The drawer of a machine-tending cart needs a frame that hangs between two telescopic slides and carries a separate perforated floor.

Datum: the drawer's middle, at its underside. The slides' mounting faces are 797.6 mm apart. Each has M4 threads 17 mm up, at 63 mm in front of the middle and 5, 73 and 175 mm behind it. Their contact faces reach from 4 to 30 mm up.

The floor is a loose sheet, 788 x 382 x 2 mm, with 4.2 mm holes at ±382 and ±178 mm. A 12 x 12 mm sensor flag goes under the frame, centred 387.5 mm to the right and 110 mm in front of the middle.

The drawer carries 300 N, spread out. The next one is 110 mm below. Oily parts and bare hands. Five a cart, 500 a year.

I cut the frame from one sheet of 2 mm S235 and fold up its four walls. The corners stay open, so no corner needs welding. It is powder-coated after the flag is welded on.

It measures 797.6 x 392 mm outside. The side walls are 42 mm high, dropping to 37 mm over the front 54 mm, and cover the slides' whole contact face. Eight 4.5 mm holes take the slide screws.

The floor sheet does the carrying, so the frame's bottom is mostly two windows. A ledge 30 mm wide remains all round, with a 30 mm bar across the middle. The ledge holds the rivets and gives the flag a flat place.

Front and rear walls are 37 mm high. Each takes half the load over 798 mm: 150 x 798 / 8 = 15 N m, or 33 MPa in the wall alone.

Cut edges are broken by 0.3 mm. Each side has three further holes.

The model, in build123d:

```python
"""Drawer frame."""

from build123d import *

LEFT_IN, RIGHT_IN = -425, 400  # the towers' inner faces
SHEET_T = 2
EDGE_BREAK = 0.3  # on the cut edges that a hand meets: milled on plates that can be screwed down, brushed on the other blanks
SPAN = RIGHT_IN - LEFT_IN
DRAWER_Y = -180
DRAWER_D = 392
DRAWER_H, DRAWER_SIDE, DRAWER_NOSE, DRAWER_LEDGE = 37, 42, 54, 30
SLIDE_T = 12.7
SLIDE_UP = 17
SHIM = 1  # under each rail, picked from 0 to 2 at fitting: it takes up the welded span and the coat
RUNNER_SCREW_Y, SIDE_HOLE_Y = (-243, -175, -107, -5), (-213, -137)
DRAWER_W = SPAN - 2 * (SLIDE_T + SHIM)
RIVETS = (764, 356)
CLEAR = {2.5: 2.9, 3: 3.4, 4: 4.5, 5: 5.5, 6: 6.6, 8: 9, 10: 11}
DOWN = (Align.CENTER, Align.CENTER, Align.MAX)
CUT = Mode.SUBTRACT


def corners(size, z=0):
    return [Pos(sx * size[0] / 2, sy * size[1] / 2, z) for sx in (-1, 1) for sy in (-1, 1)]


def block(x, y, z, mode=Mode.ADD):
    """A box between limits; a single number is a width about the middle."""
    spans = [s if isinstance(s, tuple) else (-s / 2, s / 2) for s in (x, y, z)]
    with Locations(tuple(sum(s) / 2 for s in spans)):
        Box(*(abs(b - a) for a, b in spans), mode=mode)


def drilled(places, d, depth):
    """Holes down the -z of each place; at a thread's diameter, tapped through."""
    with Locations(*places):
        Cylinder(d / 2, depth, align=DOWN, mode=CUT)


def folded(plane, outside, t, width):
    """Sheet along its outer face, each bend to the left with an inside radius of t; width runs along the plane's normal."""
    with BuildSketch(plane) as section:
        with BuildLine():
            FilletPolyline(*outside, radius=2 * t)
            offset(amount=t, side=Side.LEFT)
        make_face()
    extrude(section.sketch, width, dir=plane.z_dir)


def break_edges(sheet, t, size):
    """Chamfers both rims of every cut that a sheet of that thickness has so far; size 0 leaves it as cut."""
    if size:
        cuts = [face for face in sheet.faces() if any(abs(e.length - t) < 0.01 for e in face.edges())]
        chamfer([e for face in cuts for e in face.edges() if abs(e.length - t) > 0.01], size)


def facing(way, x, y, z):
    """A place whose z points along +X, -X, +Y or -Y."""
    return Pos(x, y, z) * {"+X": Rot(0, 90, 0), "-X": Rot(0, -90, 0), "+Y": Rot(-90, 0, 0), "-Y": Rot(90, 0, 0)}[way]


TOWERS = ((LEFT_IN, 1, "+X"), (RIGHT_IN, -1, "-X"))  # each inner face, and the way to the drawers
RUNNER_HOLES = [facing(way, -s * (DRAWER_W / 2 - SHEET_T), y - DRAWER_Y, SLIDE_UP) for _, s, way in TOWERS for y in RUNNER_SCREW_Y]
broken = EDGE_BREAK

x, y, t = DRAWER_W / 2, DRAWER_D / 2, SHEET_T
flat = (DRAWER_W - 4 * t, DRAWER_D - 4 * t, (0, t))  # between the folds
with BuildPart() as sides:
    folded(Plane.XZ.offset(2 * t - y), [(-x, DRAWER_SIDE), (-x, 0), (x, 0), (x, DRAWER_SIDE)], t, flat[1])
    block(DRAWER_W, (-y, DRAWER_NOSE - y), (DRAWER_H, DRAWER_SIDE), CUT)
    break_edges(sides, t, broken)
    block(*flat, CUT)
with BuildPart() as ends:
    folded(Plane.YZ.offset(2 * t - x), [(-y, DRAWER_H), (-y, 0), (y, 0), (y, DRAWER_H)], t, flat[0])
    break_edges(ends, t, broken)
    block(*flat, CUT)
with BuildPart() as frame:
    block(*flat)
    with BuildSketch():
        with GridLocations(x - DRAWER_LEDGE / 2, 0, 2, 1):
            RectangleRounded(x - 1.5 * DRAWER_LEDGE, DRAWER_D - 2 * DRAWER_LEDGE, 25)
    extrude(amount=t, mode=CUT)
    if broken:
        chamfer([edge for face in frame.faces() for window in face.inner_wires() for edge in window.edges()], broken)
    add([sides.part, ends.part])
    drilled(RUNNER_HOLES, CLEAR[4], t)
    drilled([facing("+X", x, 24 - y, 20)], CLEAR[4], DRAWER_W)
    drilled([facing("+X", x, at - DRAWER_Y, SLIDE_UP - 2) for at in SIDE_HOLE_Y], CLEAR[6], DRAWER_W)
    drilled(corners(RIVETS, t), 4.2, t)

result = frame.part
```
